This is one side's cover for a mobile massage robot, enclosing mains supplies. Datum: floor z = 0, middle plane y = 0, x rearward from the arm's mounting centre.

- Meets its opposite half at y = 0, over taped ribs. Rib edges, as straight lines run on past their rounded corners: x = -173.7 at z = 597, leaning 6.5 degrees; x = 415.7 at z = 860, leaning 3 degrees; z = 957.5 at x = 80, falling 15 degrees rearward.
- Base plate: top z = 119, side y = -233, x from -218 to 440. Its castor ears, 44 mm wide at x = -185 and 390, reach y = -287.
- Posts' faces at y = -215.2, M4 threads at x = 88.5 (z = 330, 490) and x = 300 (z = 330, 490, 660).
- Side rail between the posts: face at y = -215.2, z from 665 to 695.
- Arm neck: 116 mm, 45 degrees forward through z = 850, with 4 mm foam round it. Bolt heads stand 14 mm above the mounting face.
- Rear: 22 mm handle leg at y = -140, z = 810; mains inlet, 52 x 32 mm, at y = 0, z = 155.
- Stay inside y = -250 for the castor pedals.
- Air outlet: 1,200 mm².
- Oil, daily wiping. 300 a year.

A cover over 800 mm high at 300 a year suits vacuum forming; an injection tool of that size would be hard to pay off. Mains parts inside call for flame-retardant ABS, 2.8 mm thick.

The half draws off its tool sideways, so front, back and top lean 3 degrees, and outer edges have a 45 mm radius to keep the sheet from thinning. The flank stands at y = -240, outside the base plate's side and above its castor ears. A recess 22 mm deep brings the skin to the posts and sinks the screw heads. The five screw holes are 6 mm for M4, which takes up scatter in forming and welding.

After forming, a router trims the seam edge 0.3 mm short of the middle plane and the hem 2 mm above the base plate. It also cuts half of a 122 mm neck hole, which squeezes the foam by 1 mm a side, half the inlet window and a 24 mm hole for the handle leg. Thirty-six 7 mm vents give 1,385 mm², over the 1,200 needed. They stand at z = 576 to 656, so the top row ends 5.5 mm below the side rail, which lies flat against the skin. With the top row at z = 680, the rail would shut its six vents and leave 1,155 mm² at most, 45 short.

CAD program (FreeCAD, mm):

```python
"""Near shell."""

import math
import FreeCAD as App
import Part
from FreeCAD import Vector

MOUNT_Z, MOUNT_TILT = 850, 45                  # the mounting face leans toward the couch
SHELL_HALF, SHELL_HEM, SHELL_WALL, SHELL_R, SHELL_DRAFT, BROW_RISE = 240, 121, 2.8, 45, 3, 21
FRONT_AT, FRONT_LEAN, TOP_AT, TOP_FALL, BACK_AT, BACK_LEAN = Vector(-178, 0, 597), 6.5, Vector(80, 0, 962), 15, Vector(420, 0, 860), 3
CHEEK = (Vector(69, -175, 947), Vector(48, -SHELL_HALF, 782), Vector(-138, -215, 738))     # corners of the facet beside the brow
BROW_PAD = (220, 0.8, 1.6)                                 # a low round pad about the foot: its diameter, and the rise and run of its edge
CORNER_AT, CORNER_TURN = Vector(-95, -SHELL_HALF, 590), 40
RECESS, RECESS_DEPTH, RECESS_RUN, RECESS_R, RECESS_BLEND, SEAM = (5, 318, 290, 700), 22, 62, 30, 20, 0.6       # two formed halves with a seam on the middle plane
NECK_HOLE, INLET_Z, INLET_WINDOW = 122, 155, (64, 44)
HANDLE_Z = 810
HANDLE_SPAN = 280
HANDLE_FOOT = 22
SHELL_HOLE = 6
VENTS = [(x, z) for x in range(190, 271, 16) for z in range(576, 657, 16)]       # all below the side rail, which lies against the skin from z = 665
BASE_T = 19.05
ARM_PLATE_T = BASE_T
COLUMN = 120
COLUMN_X = ARM_PLATE_T * math.sin(math.radians(MOUNT_TILT))
POST = 30
POST_HOLES = (330, 490, 660)
POST_X = (COLUMN_X + (COLUMN + POST) / 2, 300)
SHELL_SCREWS = [(x, z) for x in POST_X for z in POST_HOLES if x == POST_X[1] or z != POST_HOLES[2]]
BRACKET_X = 440


def sin(angle):
    return math.sin(math.radians(angle))


def cos(angle):
    return math.cos(math.radians(angle))


MOUNT_AT, MOUNT_DIR = Vector(0, 0, MOUNT_Z), Vector(-sin(MOUNT_TILT), 0, cos(MOUNT_TILT))


def drill(at, along, d, depth):
    """The cutter of a plain hole; it starts a little outside the mouth."""
    return Part.makeCylinder(d / 2, depth + 0.5, at - along * 0.5, along)


def drafted(point, pitch):
    """A face of the near shell that looks along pitch, from +x toward +z, and leans in toward its side."""
    return point, Vector(cos(pitch) * cos(SHELL_DRAFT), -sin(SHELL_DRAFT), sin(pitch) * cos(SHELL_DRAFT))


def shell_faces():
    """Each face as a point and its outward normal."""
    peak, waist, nose = CHEEK
    return dict(brow=drafted(MOUNT_AT + MOUNT_DIR * BROW_RISE, 90 + MOUNT_TILT), front=drafted(FRONT_AT, 180 - FRONT_LEAN),
                top=drafted(TOP_AT, 90 - TOP_FALL), back=drafted(BACK_AT, BACK_LEAN), bottom=drafted(Vector(0, 0, 5), -90),
                side=(Vector(0, -SHELL_HALF, 0), Vector(0, -1, 0)),
                cheek=(peak, (nose - peak).cross(waist - peak).normalize()),
                flank=(peak, (waist - peak).cross(Vector(1, 0, -0.1)).normalize()),
                corner=(CORNER_AT, Vector(-sin(CORNER_TURN), -cos(CORNER_TURN), sin(CORNER_TURN) * sin(FRONT_LEAN)).normalize()))


def brow_pad(inset):
    """The pad, inset from the skin; it starts under the brow's face."""
    diameter, rise, run = BROW_PAD
    edge = diameter - 2 * inset * math.tan(math.atan2(rise, run) / 2)
    point, normal = shell_faces()["brow"]
    return Part.makeCone(edge / 2 + run, edge / 2 - run, 2 * rise, point - normal * (rise + inset), normal)


def recess_outline(run, y):
    """The recess's rounded rectangle, run wider on every side, at that y."""
    x0, x1, z0, z1 = RECESS
    r = RECESS_R + run
    centres = [(x1 - RECESS_R, z0 + RECESS_R, 270), (x1 - RECESS_R, z1 - RECESS_R, 0),
               (x0 + RECESS_R, z1 - RECESS_R, 90), (x0 + RECESS_R, z0 + RECESS_R, 180)]
    arcs = [Part.makeCircle(r, Vector(x, z, 0), Vector(0, 0, 1), a, a + 90) for x, z, a in centres]
    edges = []
    for k, arc in enumerate(arcs):
        after = arcs[(k + 1) % 4]
        edges += [arc, Part.makeLine(arc.valueAt(arc.LastParameter), after.valueAt(after.FirstParameter))]
    wire = Part.Wire(edges)
    wire.Placement = App.Placement(Vector(0, y, 0), App.Rotation(Vector(1, 0, 0), 90))
    return wire


def shell_body(wall):
    """The near half of the cart as one body, wall inside its skin; it runs on past the seam and the hem."""
    core = Part.makeBox(1400, 400, 1400, Vector(-700, -370, -200))
    for point, normal in shell_faces().values():
        core = core.cut(Part.makeCylinder(2000, 2000, point - normal * SHELL_R, normal))
    body = core.Solids[0].makeOffsetShape(SHELL_R - wall, 0.0001, inter=True)
    body = body.fuse(brow_pad(wall)).removeSplitter()

    outlines = []
    for out in (0, RECESS_DEPTH + 6):
        run = out * RECESS_RUN / RECESS_DEPTH + wall * math.tan(math.atan2(RECESS_DEPTH, RECESS_RUN) / 2)
        outlines.append(recess_outline(run, -(SHELL_HALF - RECESS_DEPTH - wall + out)))
    recess = Part.makeLoft(outlines, True, True)
    body = body.cut(recess)

    # the recess widens outward, so a point just outside its rim lies within it
    rim = [e for e in body.Edges
           if e.CenterOfMass.y < -SHELL_HALF + wall + RECESS_DEPTH / 3
           and recess.isInside(e.CenterOfMass + Vector(0, -0.5, 0), 0.001, False)]
    return body.makeFillet(RECESS_BLEND - wall, rim)


def shell_holes():
    floor, inward = -(SHELL_HALF - RECESS_DEPTH), Vector(0, 1, 0)
    screws = [drill(Vector(x, floor, z), inward, SHELL_HOLE, SHELL_WALL + 1) for x, z in SHELL_SCREWS]
    vents = [drill(Vector(x, floor, z), inward, 7, SHELL_WALL + 1) for x, z in VENTS]
    out, up = Vector(cos(BACK_LEAN), 0, sin(BACK_LEAN)), Vector(-sin(BACK_LEAN), 0, cos(BACK_LEAN))
    skin = -HANDLE_SPAN / 2 * math.tan(math.radians(SHELL_DRAFT))
    foot = BACK_AT + up * (HANDLE_Z - BACK_AT.z) + out * (skin + 1) + Vector(0, -HANDLE_SPAN / 2, 0)
    handle = drill(foot, out * -1, HANDLE_FOOT + 2, SHELL_WALL + 3)
    return screws + vents + [handle]


def trimmed_shell():
    shell = shell_body(0).cut(shell_body(SHELL_WALL))
    shell = shell.common(Part.makeBox(1400, 400, 1400, Vector(-700, -SEAM / 2 - 400, SHELL_HEM)))
    neck = Part.makeCylinder(NECK_HOLE / 2, 2 * BROW_RISE, MOUNT_AT, MOUNT_DIR)
    width, height = INLET_WINDOW
    inlet = Part.makeBox(40, width, height, Vector(BRACKET_X, -width / 2, INLET_Z - height / 2))
    return shell.cut(neck).cut(inlet)


result = trimmed_shell().cut(shell_holes())
Part.show(result)
```
